The electrics of a two-motor machine should as far as possible be wired on the bench and go into their box as one. Design the carrier. Positions are from its middle.

The box is 277 x 191 inside, but its mouth is only 257 x 157. Four M4 standoffs, 8.5 high inside the box, stand on a 200 x 140 pattern. At the right, switch blocks reach to within 120 of the middle.

To be carried: two motor drives, 72 x 56, each with M4 fixings 82 apart, at (-49, -60) and (47, -60); a 100 mm rail with M4 fixings 70 apart at (-46, 32), for modules 82 high; and a 94 x 72 relay board at (53, 27) on four M3 standoffs, 86 x 64 apart. Wires enter the modules from above and below. The carrier must take an earth connection. 200 a year.

The mouth decides the size. At 212 x 154 the plate passes through the 157 opening with 1.5 mm to spare above and below, and its right edge stays 14 mm short of the switch blocks.

The drives reach 11 mm past the lower edge, so they wouldn't pass the mouth with it. They are screwed on once the plate is in the box, and everything else rides in on the plate.

It is 1.5 mm galvanised sheet, cut by laser, with 3 mm corners. The zinc needs no paint, so an earth lug under one of the fixing screws touches bare metal. Such thin sheet holds no M4 thread worth having. Six 5.4 mm holes therefore take pressed-in nuts for rail and drives, and four 4.2 mm holes take the board's standoffs. Four 4.5 mm holes match the box's standoffs, whose 8.5 mm height leaves room for the nuts behind.

CAD program (FreeCAD, mm):

```python
"""Backplate. The origin is the box's middle, 21 to the right of the plate's own; z = 0 is the plate's back."""

import FreeCAD as App
import Part
from FreeCAD import Vector


def grid_of(across, along, centre=(0, 0)):
    return [(centre[0] + i * across / 2, centre[1] + j * along / 2) for i, j in ((-1, -1), (1, -1), (1, 1), (-1, 1))]


CLEARANCE = {3: 3.4, 4: 4.5, 5: 5.5, 6: 6.6, 8: 9, 10: 11, 12: 13.5}  # ISO 273, medium
SHEET = 1.5
PLATE_CORNER = 3
BACKPLATE_AT = (-21, 0)
BACKPLATE_L = 212
BACKPLATE_H = 154
BACKPLATE_SCREWS = grid_of(200, 140, BACKPLATE_AT)
CLINCH_HOLE, STANDOFF_HOLE = {4: 5.4}, {3: 4.2, 4: 7.1}
DIN_AT = (-67, 32)
DIN_SCREWS = [(DIN_AT[0] + x, DIN_AT[1]) for x in (-35, 35)]
DRIVE_ATS = [(-70, -60), (26, -60)]
DRIVE_EARS = 82
DRIVE_SCREWS = [(x + side * DRIVE_EARS / 2, y) for x, y in DRIVE_ATS for side in (-1, 1)]
BOARD_AT = (32, 27)
BOARD_L = 94
BOARD_H = 72
BOARD_HOLES = grid_of(BOARD_L - 8, BOARD_H - 8)
BOARD_SCREWS = [(BOARD_AT[0] + x, BOARD_AT[1] + y) for x, y in BOARD_HOLES]


def holes(points, diameter):
    return [Part.makeCylinder(diameter / 2, SHEET + 2, Vector(x, y, -1)) for x, y in points]


plate = Part.makeBox(
    BACKPLATE_L,
    BACKPLATE_H,
    SHEET,
    Vector(BACKPLATE_AT[0] - BACKPLATE_L / 2, BACKPLATE_AT[1] - BACKPLATE_H / 2, 0),
)
upright = [e for e in plate.Edges if e.BoundBox.ZLength > SHEET / 2]
plate = plate.makeFillet(PLATE_CORNER, upright)
plate = plate.cut(
    holes(BACKPLATE_SCREWS, CLEARANCE[4])
    + holes(DIN_SCREWS + DRIVE_SCREWS, CLINCH_HOLE[4])
    + holes(BOARD_SCREWS, STANDOFF_HOLE[3])
)

result = plate
Part.show(result)
```
